It carries a robot's wrist and two wrist motors. Datum: roll and bend axes' crossing; x to the elbow, y along the bend axis, mm.

- Hub at x 529: spigot 66 × 4; M6 on a 114 circle at 45° ± 8° in each quadrant; 6 mm dowel at y 57. Wires pass inside.
- Reducer face y 56: barrel 68, twelve M3 on 77.
- Cartridge face y −55: pilot 54, six M4 on 64.
- Between them a 92-wide wrist swings ±140°, reaching x 97.
- Motors, 60 square and 104 long, lie crosswise at x 253.5 (plate on y 44) and x 162 (y −44); plates 102 × 64, M4 at 84 × 24.
- Covers on y ±64: M4 at x 85, 176, 267, 358, z ±44.
- Cable bracket: M4 at x 343 and 361, y −44, z 27.
- Load: 20 kg at x −200; roll peak 200 N m.
- Light; 1,000 a year.

Its own weight loads every joint behind it, so it is A356, sand-cast round two cores: one leaves a hollow beam, the other the fork's slot, which a mould parted on y 0 can't draw. Milling it from solid would turn most of the block into chips.

The front is a fork with a slot 98 mm wide, 3 mm clear of the wrist on each side, running back to x 100. Both bearing seats are bored in line in one set-up, because the wrist hangs between them. Behind the fork two webs carry the motor plates. They are 8 mm thick at the seats, and openings let the motors through. Rails about 15 mm wide above and below take the cover screws.

The neck is a tube of about 92 by 76 mm. The load bends it there by 20 × 9.81 × 0.62 = 122 N m, about 3 MPa, so stiffness and castable walls set the size. Flats behind the 12 mm flange give the M6 heads their seats.

The part in CadQuery (millimetres):

```python
"""Forearm."""

import math
import cadquery as cq

FOREARM_LENGTH = 765
DRAFT = 1.2  # degrees, from the parting of every casting
STOCK = 3  # on the machined faces of castings
LEAD_IN = 0.5
DRILL_POINT = 140
M4_PITCH, M4_DRILL = 0.7, 3.3
M6_CLEAR = 6.6


def polar(r, angle):
    return r * math.cos(math.radians(angle)), r * math.sin(math.radians(angle))


def on(side, height):
    return cq.Workplane(side).workplane(offset=height)


def revolved(*corners):
    """Corners (r, x) or (r, x, radius), turned about x."""
    points = [cq.Vector(c[1], c[0], 0) for c in corners]
    profile = cq.Workplane("XY").moveTo(points[0].x, points[0].y)
    for k in range(1, len(corners)):
        corner, p = corners[k], points[k]
        if len(corner) == 2:
            profile = profile.lineTo(p.x, p.y)
            continue
        a, b = (points[k - 1] - p).normalized(), (points[(k + 1) % len(points)] - p).normalized()
        half, r = a.getAngle(b) / 2, corner[2]
        start, end = p + a * (r / math.tan(half)), p + b * (r / math.tan(half))
        middle = p + (a + b).normalized() * (r / math.sin(half) - r)
        profile = profile.lineTo(start.x, start.y).threePointArc((middle.x, middle.y), (end.x, end.y))
    return profile.close().revolve(360, (0, 0, 0), (1, 0, 0))


def turned(places, *corners):
    """Corners (r, z), turned about the normal at each of the places."""
    tool = cq.Workplane("XZ").polyline(corners).close().revolve(360, (0, 0, 0), (0, 1, 0)).val()
    return places.eachpoint(lambda place: tool.moved(place), True)


def blind(places, d, depth, drill, drill_depth):
    """Reamed or tapped holes, with the drill's point below them."""
    core = drill / 2
    tip = -drill_depth - core / math.tan(math.radians(DRILL_POINT / 2))
    return turned(places, (0, 0), (d / 2, 0), (d / 2, -depth), (core, -depth), (core, -drill_depth), (0, tip))


def seat(place, d, depth):
    """A round recess whose floor lies at the place, finished to H7, with a lead-in."""
    r = d / 2
    return turned(place, (0, 0), (r, 0), (r, depth - LEAD_IN), (r + LEAD_IN, depth), (0, depth))


HUB_FACE = 51
NECK_BOLTS = [polar(57, 45 + 90 * k + side) for k in range(4) for side in (-8, 8)]
NECK_SPIGOT = 66
FOREARM_DEPTH = 105
FOREARM_HALF = 64
COVER_CENTRES = 352
FORK_HALF, FORK_END, WEB = 49, 100, 44
NECK_END = FOREARM_LENGTH - 185 - HUB_FACE
NECK_FLANGE, NECK_FLAT, NECK_SEAT_DEPTH = 12, 50, 5
NECK = [(0, 360), (44, 360), (46, 416, 100), (64, NECK_END - NECK_FLANGE - 4), (67, NECK_END - NECK_FLANGE), (67, NECK_END + STOCK), (0, NECK_END + STOCK)]
NECK_ROOM = [(0, 360), (34, 360), (38, 420, 60), (42, NECK_END - 24, 6), (30, NECK_END - 14), (30, NECK_END + 10), (0, NECK_END + 10)]
NECK_FACE = cq.Plane(origin=(NECK_END, 0, 0), xDir=(0, 1, 0), normal=(1, 0, 0))
PULLEY_TEETH = 32
BELT_PITCH = 3
BEND_BELT = 603
TWIST_BELT = 420
BEND_MOTOR_X, TWIST_MOTOR_X = ((belt - PULLEY_TEETH * BELT_PITCH) / 2 for belt in (BEND_BELT, TWIST_BELT))
MOTOR_PLATE_SIZE = (102, 64)
MOTOR_PLATE_SLOTS = (84, 24)
# both on the bend axis, z outward
FAR_SIDE = cq.Plane(origin=(0, 0, 0), xDir=(1, 0, 0), normal=(0, 1, 0))
NEAR_SIDE = cq.Plane(origin=(0, 0, 0), xDir=(1, 0, 0), normal=(0, -1, 0))
COVER_SCREWS = [(x, z) for x in (85, 176, 267, 358) for z in (-44, 44)]
BEND_SEAT, BEND_BARREL = 56, 68
BEVEL_SEAT, BEVEL_PILOT = 55, 54
FOREARM_SUPPORT = (352, 6)
NECK_SEATS = [45 + 90 * k for k in range(4)]


def forearm_skin():
    skin = revolved(*NECK)
    flat = (
        cq.Workplane("XY", origin=(NECK_END, 0, -50))
        .polyline([(-130, NECK_FLAT), (-NECK_FLANGE - STOCK, NECK_FLAT), (-NECK_FLANGE - 1, 80), (-130, 80)])
        .close()
        .extrude(100)
    )
    for angle in NECK_SEATS:
        skin = skin.cut(flat.rotate((0, 0, 0), (1, 0, 0), angle))
    shell = (
        cq.Workplane("XZ")
        .center(COVER_CENTRES / 2, 0)
        .slot2D(COVER_CENTRES + FOREARM_DEPTH, FOREARM_DEPTH)
        .extrude(FOREARM_HALF + STOCK, taper=DRAFT)
    )
    return skin.union(shell.mirror("XZ", (0, 0, 0), union=True))


def forearm_casting():
    fork = cq.Workplane("XY").box(FORK_END + 80, 2 * FORK_HALF, 120).edges("|Z").fillet(8)
    room = (
        cq.Workplane("YZ", origin=(FORK_END + 7, 0, 0))
        .rect(72, FOREARM_DEPTH - 14)
        .extrude(364 - FORK_END - 7)
        .edges("|X")
        .fillet(6)
    )
    casting = (
        forearm_skin()
        .cut(fork.translate(((FORK_END - 80) / 2, 0, 0)))
        .union(on(NEAR_SIDE, 47).circle(40).extrude(FOREARM_HALF + 1 - 47))
        .cut(room)
        .cut(revolved(*NECK_ROOM))
    )
    for side in (FAR_SIDE, NEAR_SIDE):
        pocket = (
            on(side, WEB + 2)
            .center((FORK_END + 6 + 388) / 2, 0)
            .rect(388 - FORK_END - 6, 72)
            .extrude(80 - WEB - 2)
            .edges("|Y and <X")
            .fillet(6)
            .edges("|Y and >X")
            .fillet(24)
        )
        casting = casting.cut(pocket)
    for x in (BEND_MOTOR_X, TWIST_MOTOR_X):
        casting = casting.cut(cq.Workplane("XY").box(70, 120, 64).edges("|Y").fillet(6).translate((x, 0, 0)))
    # harness window
    return casting.cut(cq.Workplane("XY").box(66, 120, 52).edges("|Y").fillet(4).translate((339, 0, -6)))


forearm = forearm_casting()

# cover faces and motor plates
for side, motor_x in ((FAR_SIDE, BEND_MOTOR_X), (NEAR_SIDE, TWIST_MOTOR_X)):
    motor = on(side, WEB).center(motor_x, 0)
    forearm = (
        forearm
        .cut(on(side, FOREARM_HALF).center(COVER_CENTRES / 2, 0).rect(COVER_CENTRES + FOREARM_DEPTH + 2, FOREARM_DEPTH + 2).extrude(STOCK))
        .cut(motor.rect(MOTOR_PLATE_SIZE[0] + 6, MOTOR_PLATE_SIZE[1] + 4).extrude(2).edges("|Y").fillet(7))
        .cut(on(side, WEB).center(motor_x, 0).rarray(*MOTOR_PLATE_SLOTS, 2, 2).circle(2).extrude(-9))
        .cut(blind(on(side, FOREARM_HALF).pushPoints(COVER_SCREWS), 4, 10, M4_DRILL, 10 + 2.5 * M4_PITCH))
    )

# reducer, and the zero mark
forearm = (
    forearm
    .cut(on(FAR_SIDE, BEND_SEAT).circle(43).extrude(FOREARM_HALF - BEND_SEAT))
    .cut(seat(on(FAR_SIDE, FORK_HALF - 4), BEND_BARREL, BEND_SEAT - FORK_HALF + 4))
    .cut(on(FAR_SIDE, BEND_SEAT).polarArray(77 / 2, 15, 360, 12).circle(1.5).extrude(FORK_HALF - BEND_SEAT))
    .cut(on(FAR_SIDE, FOREARM_HALF).center(-FOREARM_DEPTH / 2, 0).slot2D(6, 3).extrude(-5))
)

# cartridge
forearm = (
    forearm
    .cut(on(NEAR_SIDE, BEVEL_SEAT).circle(38).extrude(FOREARM_HALF - BEVEL_SEAT))
    .cut(seat(on(NEAR_SIDE, 42), BEVEL_PILOT, BEVEL_SEAT - 42))
    .cut(on(NEAR_SIDE, BEVEL_SEAT).polarArray(32, 0, 360, 6).circle(2).extrude(-8))
)

# harness support
support_x, support_z = FOREARM_SUPPORT
forearm = (
    forearm
    .cut(on(NEAR_SIDE, WEB).center(support_x, support_z + 15).rect(38, 28).extrude(2).edges("|Y").fillet(4))
    .cut(on(NEAR_SIDE, WEB).pushPoints([(support_x + x, support_z + 21) for x in (-9, 9)]).circle(2).extrude(-9))
)

# neck face, pilot, bolts and dowel
forearm = (
    forearm
    .cut(on(NECK_FACE, 0).rect(138, 138).extrude(STOCK))
    .cut(seat(on(NECK_FACE, -5), NECK_SPIGOT, 5))
    .cut(on(NECK_FACE, 0).pushPoints(NECK_BOLTS).circle(M6_CLEAR / 2).extrude(-NECK_FLANGE - STOCK))
    .cut(blind(on(NECK_FACE, 0).pushPoints([(57, 0)]), 6, 7.5, 5.8, 8.5))
)

# faces under the bolt heads
bolt_face = (
    cq.Workplane("XY")
    .box(NECK_SEAT_DEPTH, 80 - NECK_FLAT - 0.5, 100)
    .translate((NECK_END - NECK_FLANGE - NECK_SEAT_DEPTH / 2, (80 + NECK_FLAT + 0.5) / 2, 0))
)
for angle in NECK_SEATS:
    forearm = forearm.cut(bolt_face.rotate((0, 0, 0), (1, 0, 0), angle))

result = forearm
```
